- Job: plug pin and fixed contact carrier in one, for a relay pole of 7 A at 250 V AC.
- Datum: the socket face, heights upward.
- Below it, the socket takes a blade 0.5 mm thick, up to 2.6 mm wide and 6.4 mm long.
- The plastic base lies between 0.9 and 4.9 mm. Its slot can be cut to suit, and the blade is pushed in from above.
- A silver contact rivet with a 1.4 mm shank sits with its axis at 7.9 mm. Contact force is about 0.13 N.
- Where insulating ribs stand on both sides, they leave 3.5 mm of width above the base. Moving parts pass at 12.3 mm.
- The top is bent slightly at final adjustment to set the contact gap.
- Pulling the relay out of its socket drags the blades downward, with 60 N over 14 blades. Plugging it in pushes them upward.
- 8,000,000 a year.

Brass C260 carries the current, stamps cleanly and can be bent once for adjustment without cracking. The socket fixes the thickness at 0.5 mm, so the whole blade is one flat blank, tin plated.

The plug end is 2.2 mm wide and 6 mm long, with chamfered corners to find the socket. It has 1.1 mm² of section, or 6.4 A/mm² at 7 A. A 1 mm eye near the tip leaves 0.6 mm².

In the base the blade widens to 2.6 mm, with two barbs on each edge standing 0.1 mm proud. They ramp toward the tip, so they slide in and then bite when plugging in pushes the blade upward.

Shoulders 3.4 mm wide stop it on the base's top, where they take its 4.3 N share of the pull, and just pass between the ribs. The head is 3.1 mm wide, which leaves 0.85 mm of brass on either side of the rivet hole. It ends at 9.6 mm, well under the moving parts.

The model, in build123d:

```python
"""Fixed blade. Heights (z) run upward from its tip, 6 mm below the socket face."""

from build123d import *

BITE = 0.1  # the barbs stand this much proud of each edge
BLADE_W = 2.2
BLADE_T = 0.5
EYE_D, EYE_Z = 1, 1.4
SHANK_W, BITE_Z = 2.6, 9
SHOULDER_W, SHOULDER_Z = 3.4, 12
FIXED_HEAD = (3.1, 15.6)
BASE_Z = 6.9
FLOOR_Z = 10.9
CONTACT_Z = 13.9
STUD_D = 1.4


def mirrored(half):
    """The corners (u, v, radius) of a symmetric outline, from its right half."""
    return half + [(-u, v, r) for u, v, r in reversed(half)]


def profile(corners):
    """A face from corners (u, v, radius)."""
    with BuildSketch() as sketch:
        Polygon(*[corner[:2] for corner in corners], align=None)
        for u, v, radius in corners:
            if radius:
                fillet(sketch.vertices().sort_by_distance((u, v, 0))[0], radius)
    return sketch.sketch


def barb(edge, tip, side=1):
    """Corners of a barb on a stamped edge: a ramp up to the tip, then the step that holds."""
    return [(edge, tip - 0.6, 0), (edge + side * BITE, tip, 0), (edge, tip, 0)]


def blade_outline(head):
    width, top = head
    return mirrored([(BLADE_W / 2 - 0.4, 0, 0), (BLADE_W / 2, 0.4, 0), (BLADE_W / 2, BASE_Z, 0),
                     (SHANK_W / 2, BASE_Z + 0.6, 0), *barb(SHANK_W / 2, BITE_Z), *barb(SHANK_W / 2, BITE_Z + 1),
                     (SHANK_W / 2, FLOOR_Z, 0), (SHOULDER_W / 2, FLOOR_Z, 0.1),
                     (SHOULDER_W / 2, SHOULDER_Z, 0.25), (width / 2, SHOULDER_Z + 0.3, 0.25), (width / 2, top, 0.4)])


head = FIXED_HEAD
contact = True

with BuildPart() as blade:
    with BuildSketch(Plane.YZ):
        add(profile(blade_outline(head)))
        with Locations((0, EYE_Z)):
            Circle(EYE_D / 2, mode=Mode.SUBTRACT)
        if contact:
            with Locations((0, CONTACT_Z)):
                Circle(STUD_D / 2, mode=Mode.SUBTRACT)
    extrude(amount=BLADE_T / 2, both=True)

result = blade.part
```
